A control board on a powered wheelchair talks by 2.4 GHz radio to an assistive arm and needs a housing on the front of the battery box. Heights are from that flat face; x runs across the chair from the housing's middle.

- Two M5 threads in the battery box, at x = ±60.
- Board: 88 × 34 × 1.6 mm, with 3.2 mm holes at x = ±39.5 on its centreline. Plugs stand 8 mm off one face, and their leads need room to bend.
- A flat stick-on antenna, 40 × 12 mm, goes inside.
- One cable enters from below near x = -29, through a 6 mm rubber bush.
- The board must come out with a screwdriver, several times over its life.
- Knocks from feet, splashes, no sealing class.
- Ten a year, so there is no money for tooling.

Metal would shut in the antenna, and ten a year cannot pay for a mould. The box is therefore printed in PA12 from nylon powder, which needs no supports inside it.

It is a shell of 100 × 52 × 34 mm with 2 mm walls, open at the back, where the battery box closes it. That saves a lid and its screws. The board hangs from the roof on two 8 mm bosses, with its plugs facing the open back. They end about 17 mm above the battery box, which is the leads' bending room. Brass M3 inserts in the bosses stand repeated screwing, which printed threads would not.

Two ears, 3 mm thick, take the M5 screws outside the walls. The cable hole is in the lower wall, 5 mm from the back, so splashes run past it. The upper wall leaves a flat inner face for the antenna.

The part in build123d (millimetres):

```python
"""Radio box. Holds the chair's own control board; the battery box closes its back."""

from build123d import *

CLEAR = {2: 2.4, 2.5: 2.9, 3: 3.4, 4: 4.5, 5: 5.5, 6: 6.6, 8: 9, 10: 11, 12: 13}
MOTOR_LEAD_WAY = 6
CONTROL_L = 88
BOARD_HOLE = 4.5
CONTROL_SOCKETS = {"supply A": (-39.5, 10), "supply B": (-39.5, -10), "bus A": (-18.5, 10.3), "bus B": (-18.5, -10.3), "gripper A": (4, 14), "gripper B": (4, -14), "antenna": (30.5, 6),
                   "resistor": (39.5, -11)}
RADIO_BOX = (100, 52, 34)
RADIO_WALL = 2
RADIO_EAR = 60
RADIO_BOARD_Z = 27
RADIO_LEAD_Z = 5


def under(z):
    """A face at z that looks down; its y is the piece's -y."""
    return Plane((0, 0, z), x_dir=(1, 0, 0), z_dir=(0, 0, -1))


def at(plane, spots):
    return [plane.location * Pos(*spot) for spot in spots]


RADIO_BOSSES, RADIO_EARS = [(side * (CONTROL_L / 2 - BOARD_HOLE), 0) for side in (-1, 1)], [(-RADIO_EAR, 0), (RADIO_EAR, 0)]
RADIO_WAY = Pos((CONTROL_SOCKETS["supply B"][0] + CONTROL_SOCKETS["bus B"][0]) / 2, RADIO_WALL - RADIO_BOX[1] / 2, RADIO_LEAD_Z) * Rot(90, 0, 0)
RADIO_EAR_T, INSERT = 3, (4, 4)

boss = RADIO_BOX[2] - RADIO_WALL - RADIO_BOARD_Z
with BuildPart() as p:
    with BuildSketch():
        RectangleRounded(*RADIO_BOX[:2], 5)
    extrude(amount=RADIO_BOX[2])
    chamfer(p.edges().group_by(Axis.Z)[-1], 1)
    with BuildSketch():
        SlotCenterToCenter(2 * RADIO_EAR, 16)
    extrude(amount=RADIO_EAR_T)
    with BuildSketch():
        RectangleRounded(RADIO_BOX[0] - 2 * RADIO_WALL, RADIO_BOX[1] - 2 * RADIO_WALL, 3)
    extrude(amount=RADIO_BOX[2] - RADIO_WALL, mode=Mode.SUBTRACT)
    with Locations(*at(under(RADIO_BOARD_Z), RADIO_BOSSES)):
        Cylinder(INSERT[0], boss, align=(Align.CENTER, Align.CENTER, Align.MAX))
        Hole(INSERT[0] / 2, boss)
    with Locations(*RADIO_EARS):
        Hole(CLEAR[5] / 2)
    with Locations(RADIO_WAY * Pos(0, 0, RADIO_WALL)):
        Hole(MOTOR_LEAD_WAY / 2, RADIO_WALL)

result = p.part
```
